A thin shaft extends a servo's output gear downward, steadies it in a lower bearing and turns the position sensor. Heights are from the gear's underside.

- Gear: hole 1.46 mm, free up to 5.4 mm.
- A radial pin in the gear, 1 mm thick at 3.05 mm, is to key the shaft. It is 4 mm long, up to 0.25 mm more, and may reach 4.75 mm from the axis.
- A second gear runs freely on the shaft from −2.6 to −0.05 mm.
- Bush: bore 1.5 mm, from −5.95 to −3.95 mm, side load up to 55 N.
- Sensor: hollow plastic shaft from −9.6 to −6.9 mm, 3.6 mm outside, bore ordered to suit. No play allowed.
- It should be quick to feed on an assembly line.
- 200,000 a year.

At 55 N on the bush, the shaft bends most where it leaves the gear, 4.95 mm from the bush's middle: 55 × 4.95 / (π × 1.48³ / 32) = 855 MPa. That calls for hardened steel. I use stainless 420, cut from wire and chamfered in the header, hardened to about 50 HRC and ground.

One diameter, 1.48 mm, does everything. It is 0.02 mm tight in the gear and has 0.02 mm of play in the bush, so it can be ground centreless over its whole length.

Each end has a flat 0.45 mm from the axis. The upper one takes the pin's inner end: even a pin 4.25 mm long then reaches only 4.70 mm. The lower one turns the sensor, whose bore can be ordered as a tight D. Both flats are 2.1 mm long and end short of the bush, which bears on a full round.

The 12.5 mm shaft is the same either way up, so the feeder needn't sort its ends.

The model, in CadQuery:

```python
"""Sensor shaft. z = 0 is its lower end, 8.8 mm below the gear's underside. It is the same either way up."""

import cadquery as cq

RUNNING = 0.02
TOOTH_BREAK = 0.2
BUSH_BORE = 1.5
STEM_D = BUSH_BORE - RUNNING
STEM_L = 12.5
STEM_FLAT, FLAT_L = 0.45, 2.1  # a flat at each end, 0.45 from the axis: one turns the potentiometer, the stop pin keys the other

flats = (
    cq.Workplane("XY")
    .pushPoints([(0, STEM_FLAT, 0), (0, STEM_FLAT, STEM_L)])
    .box(2 * STEM_D, STEM_D, 2 * FLAT_L, centered=(True, False, True))
)

result = (
    cq.Workplane("XY")
    .circle(STEM_D / 2)
    .extrude(STEM_L)
    .edges("%CIRCLE")
    .chamfer(TOOTH_BREAK)
    .cut(flats)
)
```
